Between a laser welding head and its bracket there is a gap of 12 mm that must be filled without losing alignment.

Datum: the middle of the screw pattern on the head's side; u across, v up along the beam.

- Four M5 screws pass through at (±18, ±14) into the head.
- Two 5 mm dowels, pressed in the bracket, pass through at (±18, 0) into the head.
- The head's body is 52 mm wide, and is free from v = -28 to v = 86. The bracket's leg covers most of that length.
- Head 2.3 kg, with up to 50 N from its conduit.
- It is removed whenever the head is serviced.
- 240 a year.

Flat, parallel and easily taken off: a plain plate does it. I mill it from 6061-T6 to 12 mm and anodise it black, so repeated removal doesn't mark the faces.

It is 52 mm wide, like the head, and 108 long, from v = -24 to 84. The bracket's leg is then supported over nearly its whole length, and the head can't rock about its short screw pattern.

The screw holes are 5.5 mm and leave play. The pins run from the bracket straight into the head, so the plate adds no locating step of its own. Its dowel holes are 5.2 mm, so the pins pass freely. Holes of 5 mm are the same as the pins, and anodising narrows them by about 0.01 mm, so the pins can jam. Corners are rounded to 4 mm.

The model, in FreeCAD:

```python
"""Head spacer. x is the brief's u, and y is v - 92: the middle of the screw pattern lies at (0, -92). The face on z = 0 lies on the head."""

import FreeCAD as App
import Part
from FreeCAD import Vector

CLEAR = {3: 3.4, 4: 4.5, 5: 5.5, 6: 6.6, 8: 9, 10: 11, 12: 13.5, 16: 18}


def corners(dx, dy, at=(0, 0)):
    return [(at[0] + i * dx, at[1] + j * dy) for i, j in ((1, 1), (-1, 1), (-1, -1), (1, -1))]


def drilled(shape, points, d, depth):
    return shape.cut([Part.makeCylinder(d / 2, depth, Vector(x, y, 0)) for x, y in points])


def panel(w, h, t, r, at=(0, 0)):
    box = Part.makeBox(w, h, t, Vector(at[0] - w / 2, at[1] - h / 2, 0))
    upright = [e for e in box.Edges if abs(e.CenterOfMass.z - t / 2) < 1e-6]
    return box.makeFillet(r, upright)


SPACER_T = 12
HEAD_SCREWS = corners(18, 14, (0, -92))
HEAD_PINS, HEAD_DOWEL = [(-18, -92), (18, -92)], (5, 30)
PIN_PLAY = 0.2  # the pins pass freely, also after anodising

plate = panel(52, 108, SPACER_T, 4, (0, -62))
plate = drilled(plate, HEAD_SCREWS, CLEAR[5], SPACER_T)
plate = drilled(plate, HEAD_PINS, HEAD_DOWEL[0] + PIN_PLAY, SPACER_T)

result = plate
Part.show(result)
```
